Inner end of a drone's rotor arm. It swings sideways in a fork for transport and is locked for flight.

Datum: midway between the fork's two upright 5 mm pins, x out along the arm, z up.
- Pins at y +23 (hinge) and y -23 (lock). Cheeks' inner faces at z ±26; the fork's back face at x -11.
- Each pin runs in two bronze bushes, 7 mm outside and 10 mm long, with flanges 11 x 1 mm.
- Between the hinge's two bushes stands an aluminium sleeve, 6.9 mm outside and 31.9 mm long. It keeps the hinge bolt's 740 N clamp off the root.
- A carbon tube, 36 mm outside, starts at x 5, z -1.9 and rises outward at 7°.
- The arm's hollow skin starts at x 6.2. Inside it is 57 x 47.6 mm there, and about 40 mm wide at x 41.
- Two 3.4 mm leads and one of 2 mm pass through and bend as the arm folds 112°.
- The arm must stop just past the lock position, so that the pin finds its hole.
- Load: 45 N of lift 379 mm out, 17 N m.
- -10 to 40 °C; 160 a year.

A skewed round socket, a tapering plug and a rounded cable mouth in one piece would take many set-ups on a mill. Sintered nylon builds them directly. It holds about ±0.3 mm, which is too coarse for the bush seats and the stop pad. The seats are reamed in line and spot-faced afterwards, and the pad's face is milled in the same set-up, 10.7 mm from the pins' line. The build file leaves 0.5 mm to cut on all of them.

A 14 mm thick block carries the pins. The 17 N m acts between upper and lower bushes about 41 mm apart: some 415 N, or 208 N at each pin. On 7 x 9 mm of nylon that is about 3 MPa. The hinge's spot faces are 49.9 mm apart, so with two flanges the root slides into the 52 mm fork with 0.1 mm of play.

Beyond the block, a plug reaches 35 mm into the skin, with at least 0.45 mm of room all round for adhesive. The tube's socket has 0.1 mm, which the sintering may use up, so it is sanded until the tube slides in.

The window for the leads is 29 x 36 mm, between the pins, and its mouth is rounded to 6 mm. Beside the lock pin a small pad stands 0.3 mm off the fork's back and stops the arm 0.35° past the lock.

CAD program (build123d, mm):

```python
"""Arm root, drawn where it stands in the drone: the brief's datum lies at (221, 0, 384.5), with the same axes."""

import math
from bisect import bisect
from functools import cache
from itertools import accumulate
from build123d import *

X, Y, Z = Vector(1, 0, 0), Vector(0, 1, 0), Vector(0, 0, 1)
FIT = 0.2
BOND = 0.18
STUB_X = 207
FORK_WALL = 3
CHEEK = 4
FORK_Z0, FORK_Z1, ROOT_PLAY = 354.5, 414.5, 0.3
ARM_Z = (FORK_Z0 + FORK_Z1) / 2
PIN_X = 221
PIN_Y = 23
BUSH_D = 7
BUSH_FLANGE = (11, 1)
BUSH_PLAY, BUSH_SUNK = 0.05, 0.15  # the hinge's flanges slide in between the cheeks; the lock pin's are sunk further
ROOT_X, ROOT_BLOCK, ROOT_END = 213, 14, 262  # the pins pass through a solid block, and the skin is bonded over its plug
ARM_WALL, ARM_PLAY = 1.4, 0.45  # the skin, and the room for glue inside it
SPAR_D = 36
SPAR_TIP_D = 20
SPAR_BUTT = 40
SPAR_L = 344
SPAR_RISE = 7
SPAR_AT = Plane((226, 0, 382.6), x_dir=Y, z_dir=X.rotate(Axis.Y, -SPAR_RISE)).location
SPAR_BOND = 0.1
ROOT_WINDOW = (29, 36, 9)
ROOT_MOUTH_R = 6  # the leads bend round the window's mouth as the arm folds
SKIN_X = ROOT_X + ROOT_BLOCK + BOND
ARM_ROOT = (30, 359.3, 409.7, 7)
ARM = [  # x, half width, underside, top, fullness
    (165, *ARM_ROOT), (222, *ARM_ROOT), (234, *ARM_ROOT), (245, 23, 360.5, 409.7, 3.6),
    (270, 20.5, 364, 412, 2.8), (330, 19, 373, 418, 2.7), (400, 17.5, 384, 424, 2.7), (470, 16, 395, 430, 2.7),
    (522, 15, 403.5, 434, 2.7), (546, 15.5, 407.5, 436.5, 2.8), (560, 22.5, 410, 444, 3), (577, 30, 415, 450, 3)]


def eased(points, closed=False):
    """The line through points with every corner cut off."""
    pairs = zip(points, points[1:] + points[:1]) if closed else zip(points, points[1:])
    cut = [a + (b - a) * f for a, b in pairs for f in (0.25, 0.75)]
    return cut if closed else [points[0], *cut[1:-1], points[-1]]


def evened(rings, count):
    """So many rings at even steps, on smooth lines that keep inside the given ones."""
    fine = list(zip(*(eased(eased(eased(eased(list(line))))) for line in zip(*rings))))
    run = [0, *accumulate(sum((q - p).length for p, q in zip(a[::8], b[::8])) for a, b in zip(fine, fine[1:]))]
    spots = [(bisect(run, s := run[-1] * k / (count - 1)) - 1, s) for k in range(count - 1)]
    return [[p + (q - p) * ((s - run[i]) / (run[i + 1] - run[i])) for p, q in zip(fine[i], fine[i + 1])] for i, s in spots] + [list(fine[-1])]


def panelled(ring, panels=8):
    """A closed smooth line through the points, in as many lengths as the surface has panels."""
    step, twice = len(ring) // panels, ring + ring
    starts = range(step // 2 - 1, len(ring), step)
    ways = lambda j: (twice[j - 2] - twice[j + 2] + (twice[j + 1] - twice[j - 1]) * 8) / 12
    return Wire([Edge.make_spline(twice[j:j + step + 1], [ways(j) * 1.02, ways(j + step) * 0.98], parameters=list(range(step + 1)), scale=False) for j in starts])


def skin(rings, inset=0.0, along=2):
    """A smooth solid over rings of points, the first and last of them flat and square to that axis; inset moves its surface inward."""
    around = zip(rings[:1] + rings, rings, rings[1:] + rings[-1:])
    rings = [[p - (ring[(j + 1) % len(ring)] - ring[j - 1]).cross(after[j] - before[j]).normalized() * inset for j, p in enumerate(ring)]
             for before, ring, after in around]
    for k in (0, -1):
        level = sum(tuple(p)[along] for p in rings[k]) / len(rings[k])
        rings[k] = [Vector(*(level if i == along else v for i, v in enumerate(p))) for p in rings[k]]
    return Solid.make_loft([panelled(ring) for ring in rings])


def arm_ring(x, half, z0, z1, fullness):
    ways = [(math.cos(t), math.sin(t)) for t in (math.radians(93.75 + 7.5 * k) for k in range(48))]
    reach = [(abs(c) ** fullness + abs(s) ** fullness) ** (-1 / fullness) for c, s in ways]
    return [Vector(x, half * c * r, (z0 + z1) / 2 + (z1 - z0) / 2 * s * r) for (c, s), r in zip(ways, reach)]


@cache
def boom(inset=0.0):
    return skin(evened([arm_ring(*row) for row in ARM], 50), inset, along=0)


def block(x, y, z):
    """A box from its three spans."""
    return Solid.make_box(x[1] - x[0], y[1] - y[0], z[1] - z[0], Plane((x[0], y[0], z[0])))


def rod(d, start, way, length):
    return Solid.make_cylinder(d / 2, length, Plane(start, z_dir=way))


def span(size, middle=0.0):
    return middle - size / 2, middle + size / 2


def turned(profile):
    """A body of revolution about z from its (radius, height) profile."""
    with BuildPart() as body:
        with BuildSketch(Plane.XZ):
            Polygon(*profile, align=None)
        revolve(axis=Axis.Z)
    return body.part


def aim(at, way):
    """A place whose z points that way."""
    return Plane(at, z_dir=way).location


def spar_profile(grow=0.0):
    return [(SPAR_D / 2 + grow, 0), (SPAR_D / 2 + grow, SPAR_BUTT), (SPAR_TIP_D / 2 + grow, SPAR_L)]


def spar_room():
    """The spar's outside with its glue line, where it lies in the arm."""
    return SPAR_AT * turned([(0, 0), *spar_profile(SPAR_BOND), (0, SPAR_L)])


BUSH_SEATS = [(y, FORK_Z1 - FORK_Z0 - 2 * (CHEEK + BUSH_FLANGE[1] + sunk)) for y, sunk in ((PIN_Y, BUSH_PLAY), (-PIN_Y, BUSH_SUNK))]  # y, and the height between the flanges

inset, room = ARM_WALL + ARM_PLAY + 0.1, spar_room()
low, high, rise = ARM_ROOT[1] + inset, ARM_ROOT[2] - inset, (ROOT_END - SKIN_X) * math.tan(math.radians(SPAR_RISE))
with BuildPart() as root:
    with BuildSketch(Plane.XZ):  # the plug's underside rises with the spar, along which it goes in
        Polygon((ROOT_X, low), (SKIN_X, low), (ROOT_END, low + rise), (ROOT_END, high), (ROOT_X, high), align=None)
    extrude(amount=40, both=True)
    add(boom(ARM_WALL + ARM_PLAY), mode=Mode.INTERSECT)
    add(block((ROOT_X, ROOT_X + ROOT_BLOCK), span(80), (FORK_Z0, FORK_Z1)) & boom())
    add(room, mode=Mode.SUBTRACT)
    with BuildSketch(Plane.YZ.offset(ROOT_X)):
        with Locations((0, ARM_Z)):
            RectangleRounded(*ROOT_WINDOW)
    extrude(amount=ROOT_BLOCK + 3, mode=Mode.SUBTRACT)
    fillet(root.faces().filter_by(Plane.YZ).sort_by(Axis.X)[0].inner_wires()[0].edges(), ROOT_MOUTH_R)
    add(block((STUB_X + FORK_WALL + ROOT_PLAY, ROOT_X + 1), span(8, 1 - PIN_Y), span(20, ARM_Z)))  # the pad that stops the arm just past the lock pin's hole
    for y, height in BUSH_SEATS:
        add(rod(BUSH_FLANGE[0], (PIN_X, y, ARM_Z - height / 2), Z, height))
        with Locations([aim((PIN_X, y, ARM_Z + s * (height / 2 + 2)), Z * s) for s in (-1, 1)]):
            CounterBoreHole(BUSH_D / 2, BUSH_FLANGE[0] / 2 + FIT, 2, height)

result = root.part
```
